A drone's motor mount holds the arm tube in a half-round saddle that is open at the top. What is needed is the upper half of that grip.

- Tube: 25 mm in diameter; heights are from its axis.
- Saddle: 14 mm long along the tube, its flat top edges 2 mm above the axis. It has M3 threads 17 mm to each side, midway along its length.
- The rotor rocks the mount along the tube with up to 5 N m, alternating.
- The tube's diameter varies a little, and the grip must stay tight on every one.
- A plastic housing passes over the top: keep below 15.5 mm.
- Workshop assembly with a hex key.

Production needs 900 a year.

The screws sit midway along the cap and its ears touch nothing, so it can press on the tube only at mid-length. To keep the tube seated along the whole 14 mm saddle against 5 N m of rocking, it must press with 6 × 5,000 / 14 = 2,140 N. That is 1,070 N from each screw, or about 0.65 N m on the key, and all of it runs through the arch.

A screw 17 mm from the axis puts 1,070 × 17 / 13.5 = 1,350 N into the 2 mm wall, which is 48 MPa on its 28 mm². The ear also tips until its lower inner edge bears on the tube. What bending is left has a lever of at most about 1.5 mm: 1,070 × 1.5 / 9.3 = 170 MPa. Together that is some 220 MPa, so the cap needs 6061 in the T6 temper, which yields at 276 MPa, and screws set to 0.65 N m, not tightened by feel. The crown stays at 14.5 mm, under the housing.

The shape is one constant profile: an arch with a 25 mm bore and a 4 mm thick ear on each side. It is milled on end, so bore and ears come from one set-up, then faced to length and drilled.

The ears start 3 mm above the axis and the saddle stops at 2 mm. That 1 mm gap matters most: the screws always pull on the tube, even a thin one, and never close metal to metal. Flat 6.2 mm seats cut into the fillets let the screw heads bear squarely.

The part in CadQuery (millimetres):

```python
"""Clamp cap."""

import cadquery as cq

CLEAR = {3: 3.4, 4: 4.5}
HEAD_WELL = 6.2
TUBE_D = 25
SADDLE_X, SADDLE_L, SADDLE_W = -45, 14, 41
CLAMP_Y, CLAMP_R, CLAMP_EAR = 17, 14.5, (3, 7)
CLAMP_SCREWS = [(SADDLE_X, y) for y in (-CLAMP_Y, CLAMP_Y)]

end = cq.Workplane("YZ", origin=(-SADDLE_L / 2, 0, 0))
tube = end.circle(TUBE_D / 2).extrude(SADDLE_L)
upper = cq.Workplane("XY", origin=(0, 0, CLAMP_EAR[0])).box(
    SADDLE_L, SADDLE_W, CLAMP_R, centered=(True, True, False)
)

cap = (
    end.circle(CLAMP_R)
    .extrude(SADDLE_L)
    .union(cq.Workplane("XY").box(SADDLE_L, SADDLE_W, 2 * CLAMP_EAR[1]))
    .edges("|X")
    .filter(lambda e: abs(e.Center().y) < CLAMP_R)
    .fillet(3.5)
    .cut(tube)
    .intersect(upper)
)

cap = (
    cap.copyWorkplane(cq.Workplane("XY", origin=(0, 0, CLAMP_EAR[1] + CLAMP_R)))
    .pushPoints([(0, y) for _, y in CLAMP_SCREWS])
    .cboreHole(CLEAR[3], HEAD_WELL, CLAMP_R)
)

result = cap
```
